- Shuts the oil return of a refrigerant oil separator, and opens when a float rises.
- It slides in a level 6 mm bore, 27 mm long. At the bore's end is a steel seat, the sharp edge of a 0.8 mm hole. Distances are from that edge.
- Oil enters the bore through a 3 mm cross hole centred at 7 mm, and must reach the seat freely.
- A lever moves the needle through a slot in the bore's side. Its round nose is 2.8 mm across and 2.5 mm thick. With the valve shut, the nose's centre is at 21 mm, 2.5 mm off the bore's axis; it travels 1.85 mm away from the seat.
- Up to 31 bar presses the needle shut, and the float can pull with about 3 N.
- Polyolester oil and R508B; no access after welding.
- 150 a year.

The valve is sealed in for life, so the needle must find its seat unaided. Point, guide and neck are turned in one holding, which keeps them on one axis. I chose 303 stainless bar because it cuts cleanly at this size and does not rust before assembly.

The point is a 40° cone that closes on the seat's edge, a narrow line that seals metal to metal. At 31 bar the oil holds it down with 3.1 x 0.5 mm² = 1.6 N, which the float's 3 N overcomes.

Behind the cone the stem is only 3 mm thick as far as 9 mm from the seat. That keeps the cross hole open and leaves a 1.5 mm space round the stem for oil. The guide then grows to 5.92 mm, 0.08 mm under the bore, over a length of 9.5 mm.

The neck is 2 mm thick and 3 mm wide. The lever's nose has 0.1 mm of play on each side, so it can push and pull without jamming as it swings. A 3 N pull, 2.5 mm off the axis, bends the neck with 3 x 2.5 / 0.79 mm³ = 9.5 MPa.

CAD program (build123d, mm):

```python
"""Float needle. Its point of 40 degrees shuts the seat; the lever's nose lies in its neck.

z runs along the needle from point to neck; with the valve shut, the seat's edge is at z = -51.
"""

import math
from build123d import *

SIDES = (-1, 1)
SEAT_X = -51
SEAT_BORE = 0.8
NEEDLE_D = 6
NEEDLE_NECK = 2
PIVOT = Vector(-30, 0, 8.5)
NOSE_D = 2.8


def turned(*profile, mode=Mode.ADD):
    """Revolves (radius, z) corners about z."""
    revolve(Face(Wire.make_polygon([(r, 0, z) for r, z in profile])), Axis.Z, mode=mode)


OIL_WAY_X = -44

r, taper, neck = NEEDLE_D / 2 - 0.04, math.tan(math.radians(20)), [PIVOT.X + s * (NOSE_D / 2 + 0.1) for s in SIDES]
with BuildPart() as needle:
    point = [(radius, SEAT_X + (radius - SEAT_BORE / 2) / taper) for radius in (0.2, 1.5)]
    turned((0, point[0][1]), *point, (1.5, OIL_WAY_X + 2), (r, OIL_WAY_X + 3), (r, neck[0]), (NEEDLE_NECK / 2, neck[0]), (NEEDLE_NECK / 2, neck[1]),
           (r, neck[1]), (r, neck[1] + 2), (0, neck[1] + 2))

result = needle.part
```
